- Keeps the rear pan bearing in the nose of a crawler's camera body.
- Datum: nose's rear face and the pan axis.
- Bearing: outer ring 28 mm across, its end 0.2 mm below that face; the turning inner ring is 19.2 mm across.
- Nose: three M2.5 tapped holes on a 17.5 mm radius at 105, 225 and 345 degrees.
- Three M3 body screws pass through on an 18 mm radius at 45, 165 and 285 degrees.
- Next ring of the body: bore 46 mm, with a wall 3 mm behind the face.
- Thrust to the rear: 104 N from water pressure on the 15 mm shaft at 60 m, plus a 150 N knock.
- Inside the sealed body; 30 a year.

A flat ring does this job, so it is laser cut from 2.5 mm stainless sheet, and its screw holes are drilled and countersunk in a jig.

The thickness is bounded on both sides. The wall behind leaves 3 mm, and the countersunk heads must lie flush. At 2.5 mm the ring takes the heads and keeps 0.5 mm of air.

The 25.8 mm bore overlaps the bearing's outer ring by 1.1 mm all round and stays far from the inner one. The ring lies on the nose, not on the bearing, so the 0.2 mm gap remains as end float and the bearings are never squeezed. The 254 N of thrust is about 85 N a screw.

Outside it measures 44.5 mm, which slips into the 46 mm bore and leaves nearly 2 mm beyond the screw heads. Three 3.4 mm holes let the body's own screws pass.

CAD program (FreeCAD, mm):

```python
"""Bearing retainer."""

import math
import FreeCAD as App
import Part
from FreeCAD import Vector

CLEAR = {1.6: 1.8, 2: 2.4, 2.5: 2.9, 3: 3.4, 4: 4.5, 5: 5.5}
CONE = 2.24  # head of an ISO 10642 screw, in diameters
TIE_R = 18
TIE_ANGLE = 45
NOSE_RELIEF_D = 25.8
RETAINER_D, RETAINER_T, RETAINER_SCREW_R, RETAINER_ANGLE = 44.5, 2.5, 17.5, 105


def polar(radius, angle):
    return radius * math.cos(math.radians(angle)), radius * math.sin(math.radians(angle))


def ring_of(radius, count, first=0):
    return [polar(radius, first + 360 * k / count) for k in range(count)]


TIES = ring_of(TIE_R, 3, TIE_ANGLE)
RETAINER_SCREWS = ring_of(RETAINER_SCREW_R, 3, RETAINER_ANGLE)


def bored(shape, spots, d, depth):
    for x, y in spots:
        shape = shape.cut(Part.makeCylinder(d / 2, depth, Vector(x, y, RETAINER_T - depth)))
    return shape


def countersunk(shape, spots, m, depth):
    shape = bored(shape, spots, CLEAR[m], depth)
    head = CONE * m / 2
    for x, y in spots:
        shape = shape.cut(Part.makeCone(0, head, head, Vector(x, y, RETAINER_T - head)))
    return shape


retainer = Part.makeCylinder(RETAINER_D / 2, RETAINER_T)
retainer = bored(retainer, [(0, 0)], NOSE_RELIEF_D, RETAINER_T)
retainer = bored(retainer, TIES, CLEAR[3], RETAINER_T)
retainer = countersunk(retainer, RETAINER_SCREWS, 2.5, RETAINER_T)

result = retainer
Part.show(result)
```
